A side nozzle of a cold-gas unit is aimed by turning its holder by finger, 90° each way about a radial axis. Design that holder, ten a year. Measured outward from the body's axis, the gas chamber reaches to 6.5 mm, an 8 mm bush runs from 7.2 to 15.2 mm, an 8x1.5 O-ring lies in a 10.5 mm gland up to 17.5, and a wave washer (10 mm bore, 15 N) works between 17.5 and 18.3, on the floor of a 22.4 mm pocket. A PTFE ring of 19.2 mm bore holds the part in at 21 mm, under a cover whose 19.4 mm hole ends at 26. A fixed 3 mm pin, 9.5 mm off the swing axis, reaches out to 20 mm and must give both stops. The 12 mm nozzle tube, with a 2.5 mm throat, leans 38°, away from the pin at mid swing; its axis crosses the swing axis at 26 mm, and it ends 5.5 mm inside that point. Damp nitrogen reaches 16 bar, and the nozzle may take a 50 N knock.

Gas on the 10.5 mm gland pushes the holder out with 1.6 MPa × 87 mm² = 139 N, and the spring adds 15 N. A 22 mm flange takes this on the PTFE ring: 154 N on about 77 mm² is 2 MPa. I turn the part from 316 bar, which suits damp gas and brazing.

The journal is 7.95 mm, with a lead-in at its end for the O-ring. A 9.9 mm step above it backs the O-ring and centres the wave washer. A notch 2 mm deep under the flange clears the pin's end by 0.3 mm, and its two flanks meet the pin at 90° each way, so no separate stop is needed. The 19 mm head leaves metal round the slanted 12.1 mm socket, whose 0.05 mm gap all round takes the brazing filler. The socket breaks into a 5 mm gas bore, four times the area of a 2.5 mm throat.

CAD program (FreeCAD, mm):

```python
"""Swivel. z runs outward from where the nozzle's axis crosses the swing axis, 26 mm from the body's axis.

Names that end in _Y are measured from the body's axis. At mid swing the stop pin is on the +x side.
"""

import math
import FreeCAD as App
import Part
from FreeCAD import Vector

FIT = 0.05  # small running and locating fits, off the shaft
SLIP = 0.1  # on the diameter: play in the wave washer's bore, and the brazing gap
EDGE = 0.3
SMALL_EDGE = 0.2
SMALL_LEAD_L, SMALL_LEAD_D = 1.1, 0.8  # 20 degree lead-in for a 1.5 mm O-ring: length and change of diameter
NARROW_GROOVE = 2
SWIVEL_SPRING_INSIDE, SWIVEL_SPRING_HIGH = 10, 0.8
PIN_D = 3
CORE_Y = 22
GATE_Y = 26
CANT = 38
NOZZLE_D = 12
SWING = 90  # each way: on its stops a nozzle has no push along the body
NOZZLE_IN = 5.5
HEAD_D, FLANGE_D, FLANGE_T, THRUST_T = 19, 22, 2.7, 1
JOURNAL_D, JOURNAL_END_Y, SWIVEL_BORE, SWIVEL_BORE_Z = 8, 6.5, 5, -4.5
GLAND_L = 2.3
NOTCH_R = 7.5
NOTCH_H = 2
NOTCH_CORNER = 1.3
FLANGE_Y = CORE_Y - THRUST_T - FLANGE_T
POCKET_Y = FLANGE_Y - SWIVEL_SPRING_HIGH
GLAND_Y = POCKET_Y - GLAND_L


def sin(angle):
    return math.sin(math.radians(angle))


def cos(angle):
    return math.cos(math.radians(angle))


def half_section(outside, inside):
    """Half the section of a turned piece. Corners are (diameter, z) or (diameter, z, chamfer), in rising order."""
    corners = outside + inside[::-1]
    points = [Vector(d / 2, 0, z) for d, z, *_ in corners]
    outline = []
    for i, (d, z, *edge) in enumerate(corners):
        point = points[i]
        if edge:
            before, after = points[i - 1], points[(i + 1) % len(points)]
            outline.append(point + (before - point).normalize() * edge[0])
            outline.append(point + (after - point).normalize() * edge[0])
        else:
            outline.append(point)
    return Part.Face(Part.makePolygon(outline + outline[:1]))


FLANGE_TOP, FLANGE_FOOT, JOURNAL_END = FLANGE_Y + FLANGE_T - GATE_Y, FLANGE_Y - GATE_Y, JOURNAL_END_Y - GATE_Y
JOURNAL = JOURNAL_D - FIT
STEP_D, STEP_Z = SWIVEL_SPRING_INSIDE - SLIP, GLAND_Y + NARROW_GROOVE - GATE_Y  # centres the wave washer and backs the O-ring
SWIVEL_OUTSIDE = [(JOURNAL - SMALL_LEAD_D, JOURNAL_END), (JOURNAL, JOURNAL_END + SMALL_LEAD_L), (JOURNAL, STEP_Z), (STEP_D, STEP_Z), (STEP_D, FLANGE_FOOT),
                  (FLANGE_D, FLANGE_FOOT, SMALL_EDGE), (FLANGE_D, FLANGE_TOP, SMALL_EDGE), (HEAD_D, FLANGE_TOP), (HEAD_D, 0, SMALL_EDGE)]
SWIVEL_INSIDE = [(SWIVEL_BORE, JOURNAL_END, EDGE), (SWIVEL_BORE, SWIVEL_BORE_Z), (0, SWIVEL_BORE_Z), (0, 0)]

swivel = half_section(SWIVEL_OUTSIDE, SWIVEL_INSIDE).revolve(Vector(0, 0, 0), Vector(0, 0, 1), 360)

# its flanks meet the stop pin
apex = -PIN_D / 2 / sin(SWING)
x, y = apex + FLANGE_D * cos(SWING), FLANGE_D * sin(SWING)
corners = [(apex, 0), (x, -y), (FLANGE_D, -y), (FLANGE_D, y), (x, y), (apex, 0)]
notch = Part.Face(Part.makePolygon([Vector(px, py, FLANGE_FOOT) for px, py in corners])).extrude(Vector(0, 0, NOTCH_H))
notch = notch.cut(Part.makeCylinder(NOTCH_R, NOTCH_H, Vector(0, 0, FLANGE_FOOT)))
notch_corners = [e for e in notch.Edges
                 if abs(math.hypot(e.CenterOfMass.x, e.CenterOfMass.y) - NOTCH_R) < 0.01 and abs(e.CenterOfMass.y) > 1]
notch = notch.makeFillet(NOTCH_CORNER, notch_corners)
swivel = swivel.cut(notch)

# the nozzle's socket, open outward
inward = Vector(sin(CANT), 0, -cos(CANT))
socket = Part.makeCylinder((NOZZLE_D + SLIP) / 2, 2 * NOZZLE_IN, inward * -NOZZLE_IN, inward)
swivel = swivel.cut(socket).removeSplitter()

result = swivel
Part.show(result)
```
